A loose glass window closes a heated vacuum chamber. One ring must seal it and carry it. Diameters are about the window's axis, heights from the lid plate's underside.

- Glass: 428 mm across, underside at 7.5 mm; centre it in a frame of 434 mm bore
- Lid plate: 416 mm hole, from 0 to 3 mm; a foam ring lies on it, 416 to 430 mm across, squeezed to 3 mm
- Deck: flat face at −7 mm round a 390 mm mouth
- Air load: 0.101 MPa on a 400 mm circle, 12.7 kN, straight from glass to deck and not through the plate
- Must start sealing under a light push: closing the lid takes at most 40 N at its front edge
- Stays on the lid when it opens
- View of at least 350 mm
- 2 mbar, up to 80 °C, water and ethanol vapour
- 300 a year

Starting the vacuum needs soft rubber that yields to a hand; holding 12.7 kN needs a solid block. I give the ring both.

A lip 1.4 to 1.9 mm thick points outwards and reaches 2 mm below the deck face. It touches first and bends easily, and outside air then presses it down. Behind it a bead stands between glass and deck. Its flat foot is about 8.4 mm wide at 201 mm radius, so it bears 12,700 / (2π × 201 × 8.4) = 1.2 MPa. It starts 2 mm outside the mouth.

A collar 2 mm thick and 8 mm high surrounds the glass and leaves 1 mm to the frame, which centres the window.

Two flanges form a groove round the plate's edge and the foam, and keep the ring on the lid. The foam lets the glass sink without loading the plate.

Inwards the ring tapers to 1.5 mm at 356 mm across. It is moulded in silicone of 60 Shore A, which stays elastic at 80 °C. Above its foot the bead is about 13 mm wide and bears 12,700 / (2π × 201 × 13) = 0.77 MPa. Gripped between glass and deck, this rubber has a stiffness of about 5.4 MPa, so the 14.5 mm high bead sinks 14.5 × 0.77 / 5.4 = 2.1 mm, within the foam's 3 mm. At 50 Shore A it would sink about 3 mm, and the glass would load the plate.

CAD program (CadQuery, mm):

```python
"""Lid seal. A soft lip starts the vacuum; the bead behind it then carries the window, which the collar centres in the frame."""

import cadquery as cq

DECK_Z = 193
MOUTH_R = 195
LID_Z = 200
WINDOW_R = 214
CLEAR_R = 178
SEAL_R = 217
PLATE_HOLE_R = 208
GLASS_Z = 7.5
SEAL_FLANGE = 1.5
SEAL_COLLAR = (2, 8)
SEAL_LIP = [(PLATE_HOLE_R, -4.2), (215, DECK_Z - LID_Z - 0.8), (214.3, DECK_Z - LID_Z - 2), (207, -5.8)]


def outline(points):
    """A polygon; a third number rounds that corner."""
    corners = [p[:2] for p in points]
    sketch = cq.Sketch().polygon([*corners, corners[0]])
    for x, y, r in (p for p in points if len(p) == 3):
        sketch = sketch.reset().vertices(cq.selectors.NearestToPointSelector((x, y, 0))).fillet(r)
    return sketch.reset()


def turned(profile):
    return cq.Workplane("XZ").placeSketch(outline(profile)).revolve(360, (0, 0, 0), (0, 1, 0))


deck, collar, top = DECK_Z - LID_Z, WINDOW_R + SEAL_COLLAR[0], GLASS_Z + SEAL_COLLAR[1]

result = turned([(CLEAR_R, GLASS_Z), (WINDOW_R, GLASS_Z), (WINDOW_R, top), (collar, top), (collar, GLASS_Z - SEAL_FLANGE), (PLATE_HOLE_R, GLASS_Z - SEAL_FLANGE), (PLATE_HOLE_R, 0), (SEAL_R, 0),
               (SEAL_R, -2.5, 1.5), (PLATE_HOLE_R, -2.5), *SEAL_LIP, (206, deck, 1), (MOUTH_R + 1, deck, 1.5), (MOUTH_R - 1, 1, 3), (CLEAR_R, GLASS_Z - 1.5)])
```
